Please design the large gear that steers the drive wheel of a driverless truck, 150 a year. It turns with the wheel's gearbox through ±90 degrees.

The pinion has 20 teeth of module 2.5 and 20 degrees, is 24 mm wide, and runs 150 mm from the steering axis. Peak torque about that axis is 270 N m. The gear is clamped between the gearbox below and a hub above. Both centre on 69.96 mm spigots, and twelve M8 screws on a 113 mm circle pass through.

Two fixed 10 mm stop pins stand at ±100 degrees on a 98 mm radius, and the gear needs a matching 10 mm dowel at 0 degrees, standing up from its top face. An inductive switch looks down at 116 mm radius, at 180 degrees, for a steel screw head, M6. Grease and dust are around.

Centre distance fixes the teeth: 2 x 150/2.5 - 20 = 100, so the ratio is 5:1 and the pitch diameter 250.

At 270 N m the tooth force is 270/0.125 = 2,160 N. With a face of 20 mm, simple tooth bending is 2,160/(20 x 2.5 x 0.45) = 96 MPa. That is modest for quenched and tempered 42CrMo4, which I choose for wear and for knocks against the stops. The face lies inside the pinion's 24, with 2 mm to spare at each side.

The blank is turned, drilled, and hobbed while located on its 70 mm bore, so the teeth run true to the spigots. Holes of 9 mm clear the clamping screws.

The dowel's hole is 9.96 for a press fit. Contact comes 10/98 rad, about 6 degrees, before the pins' centres, so travel ends at 94 degrees. The target's M6 hole, at 114 mm radius, leaves nearly 5 mm to the tooth roots.

The part in FreeCAD (millimetres):

```python
"""Ring gear."""

import math
import FreeCAD as App
import Part
from FreeCAD import Vector

MODULE = 2.5
RING_TEETH = 100
BACKLASH = 0.12
GEAR_W = 20
GEAR_BORE = 70
TARGET_R = 114
SLEW_INNER_R = 56.5
SLEW_HOLES = 12
STOP_HOLE = 9.96
STOP_R = 98
BORE_LEAD = 0.5


def holes(d, *points):
    """Cutters for round holes through the gear."""
    return [Part.makeCylinder(d / 2, GEAR_W, p) for p in points]


def ring(radius, count):
    return [Vector(radius * math.cos(a), radius * math.sin(a), 0) for a in (math.radians(k * 360 / count) for k in range(count))]


def lead_in(shape, *diameters):
    """Chamfers both mouths of the bores with these diameters."""
    mouths = [e for e in shape.Edges if isinstance(e.Curve, Part.Circle) and e.isClosed() and round(2 * e.Curve.Radius, 2) in diameters]
    return shape.makeChamfer(BORE_LEAD, mouths)


def gear(teeth):
    """The outline of an involute spur gear of 20 degrees, with a tooth on +x.

    The root circle must lie outside the base circle (42 teeth or more).
    """
    pitch, pressure = MODULE * teeth / 2, math.radians(20)
    base, tip, root = pitch * math.cos(pressure), pitch + MODULE, pitch - 1.25 * MODULE

    def flank(radius, tooth, side):
        roll = math.acos(base / radius)
        half = (math.pi * MODULE / 2 - BACKLASH) / (2 * pitch) + math.tan(pressure) - pressure - math.tan(roll) + roll
        angle = tooth * math.tau / teeth + side * half
        return Vector(radius * math.cos(angle), radius * math.sin(angle), 0)

    edges = []
    for k in range(teeth):
        edges += [
            Part.Arc(*[flank(r, k, -1) for r in (root, pitch, tip)]).toShape(),
            Part.LineSegment(flank(tip, k, -1), flank(tip, k, 1)).toShape(),
            Part.Arc(*[flank(r, k, 1) for r in (tip, pitch, root)]).toShape(),
            Part.LineSegment(flank(root, k, 1), flank(root, k + 1, -1)).toShape(),
        ]
    return Part.Face(Part.Wire(edges))


INNER_BOLTS = ring(SLEW_INNER_R, SLEW_HOLES)

wheel = gear(RING_TEETH).extrude(Vector(0, 0, GEAR_W))
cutters = holes(GEAR_BORE, Vector(0, 0, 0))
cutters += holes(9, *INNER_BOLTS)
cutters += holes(6, Vector(-TARGET_R, 0, 0))  # M6: this screw's head is the home switch's target
cutters += holes(STOP_HOLE, Vector(STOP_R, 0, 0))
wheel = wheel.cut(cutters)
wheel = lead_in(wheel, GEAR_BORE, STOP_HOLE)

result = wheel
Part.show(result)
```
